- Covers one end of a pallet shuttle and rides up and down with the beam behind it, together with four wheels.
- Datum: x from the middle, y outward from the beam's outer face, z above the lane rail at mid-stroke.
- Wheels: axes at x ±252 and ±404.4, z 71; 106 mm treads from y 24 to 58, 120 mm flanges behind them from y 16.
- M4 threads: posts ending at y 40, x ±183, z 41; beam edge at y -10, x ±432, z 139.
- Four photocells look out at x -148, 0, 34 and 148, z 110. Two lenses at x 23 and 45 look out and up, 60 degrees above level, through y 34, z 136.
- Light strips, 272 mm long, sit above the wheels.
- Room: x ±469; below z 144 under pallet bars; a skirt's face at y 14.5 between x ±418; wheels' rail at z 18.
- Dust, splinters, hands. 200 a year.

Because the wheels move with this cover, it can hug them. One arch for each pair of wheels, with 55 mm corner radii, clears the treads' 53 mm radius by 2 mm. The flanges stay behind the sheet, so the fascia comes off before a wheel does.

It is 2 mm DC01, laser-cut and bent twice, 935 mm wide. The upper edge slopes at 30 degrees, square to the two upward-looking lenses, which see through 7 mm holes. Photocells look through 25 x 10 mm windows.

In the middle the top stops at y 16, 1.5 mm from the skirt. At each side a tab runs back to the beam's upper edge and takes one screw. Two more screws on the posts hold the lower part.

The 2.5 mm holes for the light strips' leads lie close to a bend, so they are drilled after bending. The arches are cut after bending too: their tops leave only 3.5 mm of flat below the lower bend, about 5 mm from the bend line, and a 12 mm die needs more than 6 mm to carry the sheet. Cut edges are broken by 0.3 mm and then powder coated.

The part in FreeCAD (millimetres):

```python
"""Near fascia. x and z are those of the brief; y counts from the middle of the shuttle and the outside is toward -y, so the beam's outer face lies at y = -400."""

import math
import FreeCAD as App
import Part
from FreeCAD import Vector

PLATE = 20
SHEET = 2
BEND_R = 2
EDGE_BREAK = 0.3  # brushed on the cut edges that a hand meets
CLEAR = {3: 3.4, 4: 4.5, 5: 5.5, 6: 6.6, 8: 9, 10: 11, 14: 16}
CHAIN_PITCH = 12.7
AISLE_PITCHES = 12
AISLE_Z = 71
AISLE_INNER = 252
AISLE_OUTER = AISLE_INNER + AISLE_PITCHES * CHAIN_PITCH
LID_Z = 152
FASCIA_X, FASCIA_Y, FASCIA_LOW, FASCIA_TOP = 467.5, 442, 35, 141
SHOULDER, SHOULDER_ANGLE, FASCIA_BACK = 16, 30, 416
SHOULDER_Z = FASCIA_TOP - SHOULDER * math.tan(math.radians(SHOULDER_ANGLE))
TAB_X, TAB_Y, TAB_SCREW_X = 421, 376, 432
ARCH_R = 55
WINDOW_XS, WINDOW, WINDOW_Z = (-148, 0, 34, 148), (25, 10), 110
EYE_D, EYE_PITCH = 7, 22  # the two holes in the shoulder
POST_X = 183
POST_Z = 41
NEAR_POST_XS = (-POST_X, POST_X)
STRIP_LEAD = (201, 127.5)
BEAM_OUT = 400
BEAM_MID = BEAM_OUT - PLATE / 2


def both(values):
    return [s * v for v in values for s in (-1, 1)]


def outline(corners):
    """A flat face through (x, y, z) or (x, y, z, radius)."""
    points = [Vector(*c[:3]) for c in corners]
    bends = []
    for i, (p, c) in enumerate(zip(points, corners)):
        if len(c) == 3:
            bends.append((p,))
            continue
        radius = c[3]
        a = (points[i - 1] - p).normalize()
        b = (points[(i + 1) % len(points)] - p).normalize()
        half = a.getAngle(b) / 2
        start = p + a * (radius / math.tan(half))
        middle = p + (a + b).normalize() * (radius / math.sin(half) - radius)
        end = p + b * (radius / math.tan(half))
        bends.append((start, middle, end))
    edges = []
    for i, bend in enumerate(bends):
        edges.append(Part.LineSegment(bends[i - 1][-1], bend[0]).toShape())
        if len(bend) == 3:
            edges.append(Part.Arc(*bend).toShape())
    return Part.Face(Part.Wire(edges))


def folded(corners, x, t=SHEET):
    """The section of a bent strip through (y, z): the outer face runs through the corners, the metal lies to its left and all bends turn left."""
    points = [Vector(x, y, z) for y, z in corners]
    ways = [(b - a).normalize() for a, b in zip(points, points[1:])]
    face, back = [], []
    for i, p in enumerate(points):
        a, b = ways[max(i - 1, 0)], ways[min(i, len(ways) - 1)]
        q = p + Vector(0, -a.z - b.z, a.y + b.y) * (t / (1 + a.dot(b)))
        bent = 0 < i < len(points) - 1
        face.append((p.x, p.y, p.z, BEND_R + t) if bent else (p.x, p.y, p.z))
        back.append((q.x, q.y, q.z, BEND_R) if bent else (q.x, q.y, q.z))
    return outline(face + back[::-1])


def drill(spots, normal, d):
    """Cutters for holes through the sheet, from points on a face whose outward normal is given."""
    return [Part.makeCylinder(d / 2, 3 * SHEET, Vector(*p) + normal * SHEET, normal * -1) for p in spots]


def brush(cover):
    """Breaks the cut edges round both faces of a folded sheet."""
    # all edges but those through the sheet and those along the bends
    rims = [e for e in cover.Edges if abs(e.Length - SHEET) > 1e-3 and abs(e.Length - 2 * FASCIA_X) > 1e-3]
    return cover.makeChamfer(EDGE_BREAK, rims)


UP = Vector(0, 0, 1)
NEAR = Vector(0, -1, 0)
EYE = Vector(0, SHOULDER / 2 - FASCIA_Y, (FASCIA_TOP + SHOULDER_Z) / 2)  # the middle of the shoulder
EYE_NORMAL = Vector(0, -math.sin(math.radians(SHOULDER_ANGLE)), math.cos(math.radians(SHOULDER_ANGLE)))

section = folded([(-TAB_Y, FASCIA_TOP), (SHOULDER - FASCIA_Y, FASCIA_TOP), (-FASCIA_Y, SHOULDER_Z), (-FASCIA_Y, FASCIA_LOW)], -FASCIA_X)
cover = section.extrude(Vector(2 * FASCIA_X, 0, 0))
cover = cover.cut(Part.makeBox(2 * TAB_X, FASCIA_BACK, LID_Z, Vector(-TAB_X, -FASCIA_BACK, 0)))

front = -FASCIA_Y - SHEET  # the cutters start clear of the front face
through = Vector(0, 3 * SHEET, 0)
openings = []
for side in (-1, 1):
    x0, x1, top = side * (AISLE_INNER - ARCH_R), side * (AISLE_OUTER + ARCH_R), AISLE_Z + ARCH_R
    arch = outline([(x0, front, 0), (x1, front, 0), (x1, front, top, ARCH_R), (x0, front, top, ARCH_R)])
    openings.append(arch.extrude(through))
for x in WINDOW_XS:
    w, h = WINDOW[0] / 2, WINDOW[1] / 2
    window = outline([(x + u * w, front, WINDOW_Z + v * h, 1.5) for u, v in ((-1, -1), (1, -1), (1, 1), (-1, 1))])
    openings.append(window.extrude(through))
openings += drill([EYE + Vector(WINDOW_XS[2] + u, 0, 0) for u in both([EYE_PITCH / 2])], EYE_NORMAL, EYE_D)
cover = brush(cover.cut(openings))

holes = drill([(x, -FASCIA_Y, POST_Z) for x in NEAR_POST_XS], NEAR, CLEAR[4])
holes += drill([(x, -BEAM_MID, FASCIA_TOP) for x in both([TAB_SCREW_X])], UP, CLEAR[5])
holes += drill([(x, -FASCIA_Y, STRIP_LEAD[1]) for x in both(STRIP_LEAD[:1])], NEAR, 2.5)

result = cover.cut(holes)
Part.show(result)
```
